This flat plate is the backbone of a small quadcopter. Datum: its centre, underside z = 0, nose toward -y.

- Four motors hang below at (±32.5, ±32.5), each on four M2 screws at 4.5 mm along x and y. A 3.25 mm clip and shaft end rise 1.2 mm above each mounting face.
- M2 posts below: 24.7 mm out on both axes, and at (±9, -56).
- Circuit board below: M2, 18.0 mm out on both axes. Spare M2 pattern: 16 mm square.
- A 14 mm wide camera swings up through the plate's level, from the nose back to y = -41.7.
- A 60 g pack sits on top, held by a 10 x 1.3 mm strap that runs fore and aft. Two 2.3 mm leads come up at the rear left.

Each motor pulls up with 2 N and hovers near 430 Hz; keep plate modes away from that. The 51 mm propellers draw air from above. Motor wires lie against the plate and can chafe, so it mustn't conduct. It has to be cheap: 1,000 a year.

Cheap, flat and non-conducting points to phenolic laminate, drilled and routed from sheet.

Thickness follows from the 430 Hz hover. At 3 mm the nearest troublesome mode is estimated at 500 Hz, to be measured; at 2.5 mm it would drop to about 400.

To leave the propellers their air, the plate crosses the ducts only in narrow strips. Arms 6 mm wide run to the motors, and 5.4 mm braces tie the front motors to the nose posts. An arm sees 2 N × 20.5 mm / 9 mm³ = 4.6 MPa in flight. Each motor sits on an 11 mm square pad with 2.2 mm screw holes and a 4 mm hole that clears shaft and clip.

The camera bay is 14.8 mm wide and ends at y = -41.4. The strap passes through the front and rear of four slots, each 12.5 x 2 mm. The battery leads use the rear left window. Inside corners are rounded by 1 mm or more for the router.

CAD program (CadQuery, mm):

```python
"""Main plate."""

import math
import cadquery as cq

MOTOR_XY = 32.5  # each rotor axis from both centre lines
PLATE_T = 3
INNER_POST = 24.7
NOSE_X = 9
NOSE_Y = -56
STACK_PITCH = 25.5  # standard whoop board pattern, turned 45 degrees
STACK_R = STACK_PITCH / math.sqrt(2)
M2_CLEAR = 2.2
ARM_W, BRACE_W, EYE_R = 6, 5.4, 2.5
MOTOR_PCD, MOTOR_PAD, CLIP_RELIEF_D = 9, 11, 4  # standard 9 mm motor face
CENTRE_HOLE_D, SPARE_PITCH = 11.5, 16
SLOT_AT, SLOT_L, SLOT_W = 14.6, 12.5, 2
BAY_HALF, BAY_Y, PLATE_TAIL_Y = 7.4, -41.4, 31.5
ROTORS = {  # side, end, hand (+1 anticlockwise from above), angle at rest
    "front left": (1, -1, -1, -4),
    "front right": (-1, -1, 1, 33),
    "rear left": (1, 1, 1, -26),
    "rear right": (-1, 1, -1, 20),
}
MOTOR_SPOTS = [(a * MOTOR_XY, b * MOTOR_XY) for a, b, _, _ in ROTORS.values()]
NOSE_SPOTS = [(NOSE_X, NOSE_Y), (-NOSE_X, NOSE_Y)]


def cross(radius):
    """Four places on the axes: left, rear, right, front."""
    return [(radius, 0), (0, radius), (-radius, 0), (0, -radius)]


def square(pitch):
    return [(a * pitch / 2, b * pitch / 2) for a, b in ((1, 1), (-1, 1), (-1, -1), (1, -1))]


def both_sides(half):
    """A half outline (x, y, corner radius) and its mirror image."""
    return half + [(-x, y, r) for x, y, r in reversed(half) if x]


def outline(corners):
    """A face through corners (x, y, radius), each rounded by its own radius."""
    points = [c[:2] for c in corners]
    sketch = cq.Sketch().polygon(points + points[:1])
    for x, y, radius in corners:
        if radius:
            corner = cq.selectors.NearestToPointSelector((x, y, 0))
            sketch = sketch.reset().vertices(corner).fillet(radius)
    return sketch.reset()


def plate_outline():
    m, arm, brace = MOTOR_XY, ARM_W / math.sqrt(2), BRACE_W / math.sqrt(2)
    pad = MOTOR_PAD / math.sqrt(2)
    return both_sides([
        (0, PLATE_TAIL_Y, 0), (5, PLATE_TAIL_Y, 1.5), (8, 29.2, 3), (m - pad + 1.5, m + 1.5, 3),
        (m, m + pad, 2.3), (m + pad, m, 2.3), (m, m - pad, 3), (m - 6, m - 6 - arm, 10),
        (10.6, 10.6 - arm, 8), (INNER_POST + 2.4, 1.6, 2), (INNER_POST + 2.4, -1.6, 2), (10.6, arm - 10.6, 8),
        (m - 6, 6 + arm - m, 10), (m, pad - m, 3), (m + pad, -m, 2.3), (m, -m - pad, 3),
        (m - 6, -m - 6 - brace, 10), (NOSE_X, NOSE_Y - brace, EYE_R), (NOSE_X - brace, NOSE_Y, EYE_R),
        (BAY_HALF, NOSE_Y + 2.6, 1.5), (BAY_HALF, BAY_Y, 1.5),
    ])


def plate_windows():
    """The openings between the left arms and their braces."""
    m, arm, brace = MOTOR_XY, ARM_W / math.sqrt(2), BRACE_W / math.sqrt(2)
    apex = m - (arm + brace) / 2
    return [
        [(9.6, 9.6 + arm, 1.5), (26.2, 26.2 + arm, 1), (8.2, 24.3, 1.5)],
        [(9.6, -9.6 - arm, 1.5), (9.6, -30, 20), (11.2, 11.2 - 2 * m + brace, 1.5), (apex, -apex - arm, 8.5)],
    ]


def plate_holes():
    """Every M2 clearance hole."""
    motors = [(x + a, y + b) for x, y in MOTOR_SPOTS for a, b in cross(MOTOR_PCD / 2)]
    return motors + cross(INNER_POST) + cross(STACK_R) + NOSE_SPOTS + square(SPARE_PITCH)


def make_main_plate():
    plate = cq.Workplane("XY").placeSketch(outline(plate_outline())).extrude(PLATE_T)
    windows = [outline([(side * x, y, r) for x, y, r in w]) for w in plate_windows() for side in (1, -1)]
    for window in windows:
        plate = plate.cut(cq.Workplane("XY").placeSketch(window).extrude(PLATE_T))
    return (
        plate
        .pushPoints([(0, 0)]).circle(CENTRE_HOLE_D / 2).cutThruAll()
        .polarArray(SLOT_AT, 0, 360, 4).slot2D(SLOT_L, SLOT_W, 90).cutThruAll()
        .pushPoints(MOTOR_SPOTS).circle(CLIP_RELIEF_D / 2).cutThruAll()
        .pushPoints(plate_holes()).circle(M2_CLEAR / 2).cutThruAll()
    )


result = make_main_plate()
```
